- Carries an underwater vehicle's propeller and its motor's rotor; up to 1.5 N m and 2,100 rpm.
- Datum: front end, distances running aft.
- Two 6000 bearings (10 × 26 × 8) at 4 to 12 and 190 to 198 mm. The aft one must hold the shaft both ways; the front one floats in its housing.
- Rotor hub, 10 mm bore, from 12 to 44, driven by a 3 × 3 × 16 key centred at 29.
- Between the bearings it passes 14 mm holes.
- Two lip seals for 9 mm, at 203 to 210 and 213 to 220. Sea water at 3.07 MPa lies aft of them. Ahead of each stands a backing ring with a 9.3 mm bore; the first one's bore begins at 200.8.
- Propeller hub from 242 to 260, with a 9.2 mm bore that narrows to 6.6 at 254, driven by a 3 mm cross pin at 245 and held behind by a domed M6 nut with a nylon ring, threaded 10 mm deep.
- 60 a year.

Assembly order sets the diameters. The aft bearing goes on from behind, so the seals' track is 9 mm and the 10 mm bearing bore passes over it without scratching it. From the rotor hub to the aft bearing the shaft is 12 mm, which forms a shoulder for that bearing; a circlip behind fixes it. Sea pressure pushes inward with 3.07 × π/4 × 9² = 195 N, and this bearing takes it with the propeller's thrust.

Torque hardly matters: 1.5 N m gives about 10 MPa in the 9 mm section, and some times that at the pin's hole. The pin drives, so the M6 end carries only the nut.

Stainless 316 stands sea water but is too soft for a lip under pressure. The track is therefore plunge-ground, hard-chromed and polished. Both journals are turned on bright bar, between centres at either end. The keyway is milled with round ends, and the pin's hole reamed. That hole lies on the same 9 mm as the track, and both seals go on over it from behind, so sharp rims could cut their lips. Both rims therefore have a 0.3 mm radius and are polished.

CAD program (CadQuery, mm):

```python
"""Propeller shaft."""

import math
import cadquery as cq

DOWEL_D = 3
SHAFT_D, SHAFT_BODY_D, SHAFT_X, SHAFT_BODY = 10, 12, 2118, (2162, 2308)
BEARING_W = 8
FORE_BEARING_X = 2122
TRACK_D = 9
KEY_MID, KEY_L, KEY_W, KEY_DEEP = 2147, 16, 3, 1.8  # DIN 6885 A
PROP_SEAT = 2372
PROP_END = 2378
PROP_PIN_X = 2363
PIN_RIM_R = 0.3  # polished too, as both seals go on over the pin's hole


def groove(start, width, r, floor):
    return [(start, r), (start, floor), (start + width, floor), (start + width, r)]


CIRCLIP_X = SHAFT_BODY[1] + BEARING_W
SHAFT_END, CENTRE_HOLE = PROP_END + 9, 2  # the stud reaches through the nut's nylon ring
CENTRE_R = CENTRE_HOLE * math.tan(math.radians(30))
TRACK_X = (CIRCLIP_X + 2.6, PROP_SEAT - 1.5)
SHAFT_LINES = [
    (SHAFT_X, SHAFT_D / 2 - 0.5),
    (SHAFT_X + 0.5, SHAFT_D / 2),
    *groove(FORE_BEARING_X - 1.1, 1.1, SHAFT_D / 2, 4.8),
    (SHAFT_BODY[0], SHAFT_D / 2),
    (SHAFT_BODY[0], SHAFT_BODY_D / 2),
    (SHAFT_BODY[1], SHAFT_BODY_D / 2),
    (SHAFT_BODY[1], SHAFT_D / 2),
    *groove(CIRCLIP_X, 1.1, SHAFT_D / 2, 4.8),
    (TRACK_X[0] - 0.5, SHAFT_D / 2),
    (TRACK_X[0], TRACK_D / 2),
    (TRACK_X[1], TRACK_D / 2),
    (PROP_SEAT, TRACK_D / 2 - 0.6),
    *groove(PROP_SEAT, 2, 3, 2.3),
    (SHAFT_END - 0.7, 3),
    (SHAFT_END, 2.3),
    # centre holes at both ends
    (SHAFT_END, CENTRE_R),
    (SHAFT_END - CENTRE_HOLE, 0),
    (SHAFT_X + CENTRE_HOLE, 0),
    (SHAFT_X, CENTRE_R),
]

key_slot = (
    cq.Workplane("XY", origin=(KEY_MID - SHAFT_X, SHAFT_D / 2 - KEY_DEEP, 0))
    .box(KEY_L, 3, KEY_W, centered=(True, False, True))
    .edges("|Y")
    .fillet(KEY_W / 2 - 0.01)
)

pin_hole = (
    cq.Workplane("XY", origin=(PROP_PIN_X - SHAFT_X, 0, 0))
    .circle(DOWEL_D / 2)
    .extrude(TRACK_D / 2 + 1, both=True)
)


def on_pin_rim(edge):
    """Whether an edge lies where the pin's hole meets the 9 mm section."""
    centre = edge.Center()
    return abs(centre.x - PROP_PIN_X + SHAFT_X) < 0.1 and abs(centre.z) > TRACK_D / 2 - 0.5


shaft = (
    cq.Workplane("XY")
    .polyline([(x - SHAFT_X, r) for x, r in SHAFT_LINES])
    .close()
    .revolve(360, (0, 0, 0), (1, 0, 0))
    .cut(key_slot)
    .cut(pin_hole)
    .edges()
    .filter(on_pin_rim)
    .fillet(PIN_RIM_R)
)

result = shaft
```
